This is the fixed axle of a wheel with a motor in its hub. It is held at one end in a wheel arm, and the motor's leads must leave through it. Positions run along the axis from the tyre's middle, positive outward.
- Two 6003 bearings (17 x 35 x 10) at −22 to −12 and +12 to +22. The inner one is clamped, the outer one floats.
- Stator carrier: aluminium, 20 mm bore, from 0 to +10, pressed on.
- Arm: 17 mm H7 bore from −70 to −40. Two M5 set screws bear on the axle 6 mm either side of −55.
- A loose spacer fills −40 to −22, and an M16 x 1.5 nut, 8 mm high, goes on beyond the arm.
- Leads: three of 1.9 mm and one of 3.6 mm, entering between the carrier and the inner bearing through a rubber liner with 1 mm walls.
- Loads: 600 N across at the tyre's middle, 7 N m of torque.
- 600 a year.

The largest moment is at the arm's face: 600 N × 40 mm = 24 N m. A 16.96 mm shank with a 10 mm bore has a modulus of 421 mm³, so it sees 57 MPa. C45 takes that easily, and the bore leaves room for all four leads.

It is turned, then milled for a flat and a slot. A 22 mm collar from −12 to 0 does two jobs. The nut clamps arm, spacer and inner bearing against one face, and the carrier stops on the other. The carrier's seat is knurled to 20.06 mm so it bites the aluminium. It ends at +11.8 mm, which leaves the outer bearing 0.2 mm to float.

The bore stops at −1 mm, so the axle is solid under most of the carrier. An 8 x 10 mm slot in the collar lets the leads in, and tumbling takes off its edges. The 20 mm flat for the set screws lies wholly inside the arm, away from the highest stress, and leaves 2.3 mm of wall over the bore.

CAD program (build123d, mm):

```python
"""Hub axle."""

import math
from build123d import *

WHEEL_X = 140
ARM_X = 85
ARM_W = 30
BEARING_D = 17
BEARING_W = 10
BEARING_Z = 12
BEARING_FLOAT = 0.2
CARRIER_SEAT = 20
AXLE_COLLAR, AXLE_SHANK, AXLE_BORE, AXLE_STUD, AXLE_FLAT, AXLE_FLAT_L = 22, 16.96, 10, 11, 7.3, 20
AXLE_SLOT_W, AXLE_SLOT_Z, AXLE_SLOT_FLOOR, AXLE_BORE_END = 8, (-11, -1), 2, -1
HUB_FACE = BEARING_Z + BEARING_W
ARM_IN = ARM_X - ARM_W / 2 - WHEEL_X
AXLE_END = ARM_IN - AXLE_STUD
KNURL_GRIP = 0.06
BEARING_JOURNAL = BEARING_D - 0.01


def rounded(points, plane=Plane.XY):
    """A face through corners (x, y) or (x, y, radius)."""
    if sum(a[0] * b[1] - b[0] * a[1] for a, b in zip(points, points[1:] + points[:1])) < 0:
        points = points[::-1]
    with BuildSketch(plane) as face:
        Polygon(*[p[:2] for p in points], align=None)
        for x, y, radius in [p for p in points if len(p) > 2]:
            fillet(face.vertices().sort_by_distance((x, y, 0))[0], radius)
    return face.sketch


def turned(profile):
    """The half section of a round piece, from corners (diameter, z)."""
    return rounded([(d / 2, z) for d, z in profile], Plane.XZ)


KNURL_END = BEARING_Z - BEARING_FLOAT
AXLE_OUTBOARD = [(BEARING_D - 1, HUB_FACE), (BEARING_JOURNAL, HUB_FACE - 0.5), (BEARING_JOURNAL, KNURL_END), (CARRIER_SEAT - 0.6, KNURL_END),
                 (CARRIER_SEAT + KNURL_GRIP, KNURL_END - 0.6), (CARRIER_SEAT + KNURL_GRIP, 0), (AXLE_COLLAR, 0)]
AXLE_INBOARD = [(14, AXLE_END), (16, AXLE_END + 1), (16, ARM_IN + 0.5), (13.8, ARM_IN + 0.5), (13.8, ARM_IN + 3.5), (16, ARM_IN + 3.5), (AXLE_SHANK, ARM_IN + 4.5),  # M16 x 1.5
                (AXLE_SHANK, -HUB_FACE - 1), (BEARING_JOURNAL, -HUB_FACE - 0.5), (BEARING_JOURNAL, -BEARING_Z), (AXLE_COLLAR, -BEARING_Z)]


def lead_slot(x, grown=0):
    """The slot by which the leads leave the axle's bore, x from its axis."""
    with BuildSketch(Plane.YZ.offset(x)) as slot:
        with Locations((0, sum(AXLE_SLOT_Z) / 2)):
            SlotOverall(AXLE_SLOT_Z[1] - AXLE_SLOT_Z[0] + 2 * grown, AXLE_SLOT_W + 2 * grown, rotation=90)
    return slot.sketch


tip = AXLE_BORE / 2 / math.tan(math.radians(59))
with BuildPart() as axle:
    revolve(turned([(0, HUB_FACE), *AXLE_OUTBOARD, *AXLE_INBOARD[::-1], (AXLE_BORE + 1, AXLE_END), (AXLE_BORE, AXLE_END + 0.5), (AXLE_BORE, AXLE_BORE_END), (0, AXLE_BORE_END + tip)]), Axis.Z)
    with Locations((AXLE_FLAT, 0, ARM_X - WHEEL_X)):  # flat for the set screws
        Box(BEARING_D, BEARING_D, AXLE_FLAT_L, align=(Align.MIN, Align.CENTER, Align.CENTER), mode=Mode.SUBTRACT)
    extrude(lead_slot(AXLE_SLOT_FLOOR), amount=AXLE_COLLAR, mode=Mode.SUBTRACT)

result = axle.part
```
